This board closes the top of a wooden coffee mill and carries its works. Datum: the upper edge of the walls, on the box's centre line.

- **Walls:** 98 mm square outside, 78 mm inside, glued to the board.
- **Funnel:** hangs through the board. Its flange is 78 mm square with 8 mm corners and 2 mm thick; just below, the body is 71.2 mm across. It must be clamped by the part above.
- **Steel dome:** its flange, 82 mm square and 1.5 mm thick, lies over the funnel's. Four 3 x 16 mm wood screws on a 66 mm square go through both flanges into the board.
- **Below:** keep clear of everything lower than 20 mm under the datum.

A jammed crank puts 6.4 N m on the screws, about 34 N each. Kitchen air, wiped clean, fully visible. Yearly need: 10,000.

The screws need depth, while the visible board should look slim. So the board shows 7 mm, and a field 77.8 mm square reaches 8 mm down between the walls. The field also centres the board for gluing, with 0.1 mm a side. After the two flanges, 12.5 mm of each screw is left; the wood there is 13.1 mm deep, so the tips stay inside.

It is acacia, routed from both faces and oiled. The outline is 90 mm square, stepped in 4 mm from the walls, so small errors in the box do not show. Its upper edge is rounded by 1 mm.

The recess for the funnel's flange is 78.6 mm square and 1.9 mm deep. The 2 mm flange stands 0.1 mm proud, so the dome clamps it before it touches the wood. The bore is 71.5 mm, and the pilot holes are 2.1 mm.

Solid wood glued in all round will strain its joints as humidity changes.

The model, in CadQuery:

```python
"""Top board."""

import cadquery as cq

BOX = 98
WALL = 10
GLUE = 0.1  # glue line
BOARD = 90
BOARD_R = 5
TOP_T = 7
TOP_EDGE = 1
TOP_PLUG = 8
TOP_BORE = 71.5
SCREW_PITCH = 66
SCREW_PILOT = 2.1
INSIDE = BOX - 2 * WALL
PLUG = INSIDE - 2 * GLUE
FLANGE_R = 8
FUNNEL_T = 2
FUNNEL_FLANGE = 78
RECESS_PLAY, PINCH = 0.3, 0.1  # the funnel's flange lies in the top board and stands just proud of it
SCREWS = [(x * SCREW_PITCH / 2, y * SCREW_PITCH / 2) for x in (-1, 1) for y in (-1, 1)]

board = (
    cq.Workplane("XY")
    .box(BOARD, BOARD, TOP_T, centered=(True, True, False))
    .edges("|Z")
    .fillet(BOARD_R)
    .faces(">Z")
    .edges()
    .fillet(TOP_EDGE)
)

recess = (
    cq.Workplane("XY", origin=(0, 0, TOP_T + PINCH - FUNNEL_T))
    .box(
        FUNNEL_FLANGE + 2 * RECESS_PLAY,
        FUNNEL_FLANGE + 2 * RECESS_PLAY,
        FUNNEL_T - PINCH,
        centered=(True, True, False),
    )
    .edges("|Z")
    .fillet(FLANGE_R + RECESS_PLAY)
)

plug = cq.Workplane("XY").rect(PLUG, PLUG).extrude(-TOP_PLUG)

result = (
    board.cut(recess)
    .union(plug)
    .faces("<Z")
    .workplane(origin=(0, 0, 0))
    .hole(TOP_BORE)
    .pushPoints(SCREWS)
    .hole(SCREW_PILOT)
)
```
